Under each arm of a show drone runs an open channel with motor leads, which must be closed, and the lamp in the body has about 1.25 W per arm to lose into the air that the propeller draws past. One part should do both: with distances from the aircraft's centre line and heights from the floor, it screws to the arm at 52 and 84 mm (1.6 mm screws), along an edge that rises from 75.3 mm at 42.5 out to 76.7 mm at 100, and its inner end is clamped by an M2 screw at 28.6 mm, between a flat heat plate at 68.4 mm and an insert's head at 69.6 mm, in a pocket 16.3 mm wide. It also shuts a notch in the motor housing near 97 mm, which widens downward from 5.0 mm at the arm's edge to 5.6 mm at the housing's lower rim, and lets cooling air out over the propeller, but not the motor leads, which are 1.2 mm thick and lie beside a 0.8 mm rib down the middle of the channel; 80,000 a year.

Heat decides the material: nearly pure aluminium, 1050-H14, conducts well and bends easily. The space at the clamp sets the sheet at 1.2 mm.

The inner tongue is 16 mm wide and lies flat on the heat plate. From the screw to the top of the ramp, 18 mm on, the drop is 1.25 W x 0.018 m / (220 W/m K x 19.2 mm²) = 5 K, so the blade beyond still runs warm enough to shed heat.

A 34° ramp lifts the strip to the arm's edge, which it then follows, narrowing with the channel. A tab bent down at the end shuts the notch. The inside bend radius equals the thickness.

A slot of 24 x 3 mm, centred at 68 mm between the screws, lets the air out. Stamping makes holes, outline and bends in one strip, and anodising protects it outdoors.

The part in OpenSCAD (millimetres):

```openscad
// Arm cover.
//
// Closes and stiffens the arm's channel, and is the light's cooling fin: its tongue is clamped
// on the heat spreader, and its blade lies in the air that the propeller draws.

$fn = 96;
eps = 0.01;

MOTOR_AT = 76;  // each motor's distance from both centre planes
POD_X = MOTOR_AT * sqrt(2);
CLEAR = 1.9;  // for the 1.6 thread-forming screws
WAIST_LOW = 68.5;
LAMP_SCREW_AT = 28.6;
ARM_UNDER = [[100, 76.7], [42.5, 75.3]];
COVER_WALL = 1.2;
COVER_SCREWS = [52, 84];
COVER_LOW = WAIST_LOW - 0.1;  // its tongue stands proud of the frame, so that the heat spreader is drawn against it
COVER_PLAN = [[25.2, 8], [46.5, 8], [52, 5.7], [93.4, 3.5], [93.4, 2.3]];  // half widths
COVER_RAMP_AT = 36.6;
COVER_RAMP = 34;
COVER_BEND = 1.2;
COVER_END = 96.7;
COVER_TAB = 5.9;
COVER_HOLE = 2.8;
COVER_VENT = [24, 3];  // the propeller draws the cooling air out through it; no wire passes between its edge and the rib
COVER_VENT_AT = 68;
POD_TOP = 88;

COVER_ROOT = COVER_PLAN[0][0];
TONGUE_SEAT = COVER_LOW + COVER_WALL;

function unit(v) = v / norm(v);

// The arc of radius r that rounds corner p between its neighbours a and b.
function bend(a, p, b, r) =
    let (
        u = unit(a - p),
        v = unit(b - p),
        s = abs(cross(u, v)),
        centre = p + (u + v) * r / s,
        reach = r * (1 + u * v) / s,
        from = p + u * reach - centre,
        to = p + v * reach - centre,
        start = atan2(from.y, from.x),
        turn = atan2(cross(from, to), from * to),
        steps = ceil($fn * abs(turn) / 360)
    )
    [for (i = [0:steps]) let (t = start + turn * i / steps) centre + r * [cos(t), sin(t)]];

// A closed outline through the points, each bent to its radius; 0 leaves it sharp.
function bent(points, radii) =
    let (n = len(points))
    [for (i = [0:n - 1])
        each radii[i] == 0
            ? [points[i]]
            : bend(points[(i + n - 1) % n], points[i], points[(i + 1) % n], radii[i])];

// Height of the arm's lower edge on its straight part.
function arm_edge(x) =
    let (a = ARM_UNDER[0], b = ARM_UNDER[1])
    b.y + (a.y - b.y) * (x - b.x) / (a.x - b.x);

// The corners of the arm cover's upper face from the side: tongue, ramp, blade,
// and the tab that shuts the pod's notch.
function cover_line() =
    let (
        top = TONGUE_SEAT,
        rise = arm_edge(1) - arm_edge(0),
        knee = COVER_RAMP_AT + (arm_edge(COVER_RAMP_AT) - top) / (tan(COVER_RAMP) - rise),
        end = [COVER_END, arm_edge(COVER_END)]
    )
    [
        [COVER_ROOT, top],
        [COVER_RAMP_AT, top],
        [knee, arm_edge(knee)],
        end,
        end + unit([rise, -1]) * COVER_TAB
    ];

module side() {
    line = cover_line();
    down = [for (i = [0:3]) let (d = line[i + 1] - line[i]) unit([d.y, -d.x])];
    under = [for (i = [0:4])
        let (before = down[max(i - 1, 0)], after = down[min(i, 3)])
        line[i] + (before + after) * COVER_WALL / (1 + before * after)];
    tight = COVER_BEND;
    wide = COVER_BEND + COVER_WALL;
    polygon(bent(
        concat(line, [for (i = [4:-1:0]) under[i]]),
        [0, tight, wide, wide, 0, 0, tight, tight, wide, 0]
    ));
}

module plan() {
    half = concat(COVER_PLAN, [[POD_X, COVER_PLAN[4][1]]]);
    polygon(concat(half, [for (i = [len(half) - 1:-1:0]) [half[i].x, -half[i].y]]));
}

module holes() {
    translate([LAMP_SCREW_AT, 0])
        circle(d = COVER_HOLE);
    for (x = COVER_SCREWS)
        translate([x, 0])
            circle(d = CLEAR);
    translate([COVER_VENT_AT, 0])
        hull()
            for (s = [-1, 1])
                translate([s * (COVER_VENT[0] - COVER_VENT[1]) / 2, 0])
                    circle(d = COVER_VENT[1]);
}

module arm_cover() {
    difference() {
        intersection() {
            rotate([90, 0, 0])
                linear_extrude(120, center = true)
                    side();
            translate([0, 0, COVER_LOW - 1])
                linear_extrude(12)
                    plan();
        }
        translate([0, 0, COVER_LOW - eps])
            linear_extrude(POD_TOP - COVER_LOW + eps)
                holes();
    }
}

arm_cover();
```
